Two skateboard wheels run on the ends of this piece, whose middle is held in a cast aluminium housing that reaches 28 mm each way from mid-length, the datum. On each side an inner bearing cone with an 8 mm bore lies from 28 to 35 mm, an outer cone tapped 5/16-24 from 47 to 55, a 1.5 mm washer that must not turn from 55, and a 4.8 mm jam nut from 56.5. Each wheel brings 500 N at 48 mm. The wheels' outer faces are at 70 mm and nothing may stand past them. Use is outdoors, with light oil; 40,000 a year.

Bending is worst where the housing ends: 500 N x 20 mm = 10 Nm, or 204 MPa in a 7.94 mm shank. Quenched and tempered 42CrMo4 has ample reserve for knocks. The blank is cut from wire and its threads and knurl are rolled, which wastes little steel.

A length of 125 puts the ends at 62.5, just past the nut and 7.5 inside the wheel's face. The 5/16-24 thread is 19 long and starts at 43.5. That is inside the outer cone's reach, so the cone can be screwed in to take up slack, and clear of the inner cone's smooth seat.

A flat on each end, 9 long and 1.2 deep, lies below the thread's root and gives the washer something to hold on to. Ends chamfered by 0.6 lead the nuts on.

The middle 30 mm, 15 each way from mid-length, is knurled before the housing is cast round it. On a smooth middle only the casting's shrinkage would keep the axle from turning in its housing when the cones and nuts are tightened, and that is not enough. The knurl has 24 lengthwise grooves, 0.3 deep, which the aluminium fills. They give it 24 x 30 x 0.3 = 216 mm² of flank at a radius of 3.8 mm, so that even 20 Nm on a nut presses it with only about 24 MPa. The knurl ends 13 mm inside the housing, away from the worst bending.

CAD program (CadQuery, mm):

```python
"""Axle."""

import cadquery as cq

AXLE_D = 7.94
AXLE_L = 125
AXLE_CHAMFER = 0.6
FLAT_L = 9
FLAT_DEPTH = 1.2
KNURL_L = 30  # in the middle, inside the cast housing
KNURL_DEPTH = 0.3
KNURL_GROOVES = 24

axle = (
    cq.Workplane("XY")
    .cylinder(AXLE_L, AXLE_D / 2)
    .edges("%CIRCLE")
    .chamfer(AXLE_CHAMFER)
)

flats = (
    cq.Workplane("XY")
    .pushPoints([(AXLE_D - FLAT_DEPTH, 0, end * AXLE_L / 2) for end in (1, -1)])
    .box(AXLE_D, AXLE_D, 2 * FLAT_L)
)

# lengthwise V grooves, which the casting fills
knurl = (
    cq.Workplane("XY", origin=(0, 0, -KNURL_L / 2))
    .polarArray(AXLE_D / 2, 0, 360, KNURL_GROOVES)
    .polygon(4, 2 * KNURL_DEPTH)
    .extrude(KNURL_L)
)

result = axle.cut(flats).cut(knurl)
```
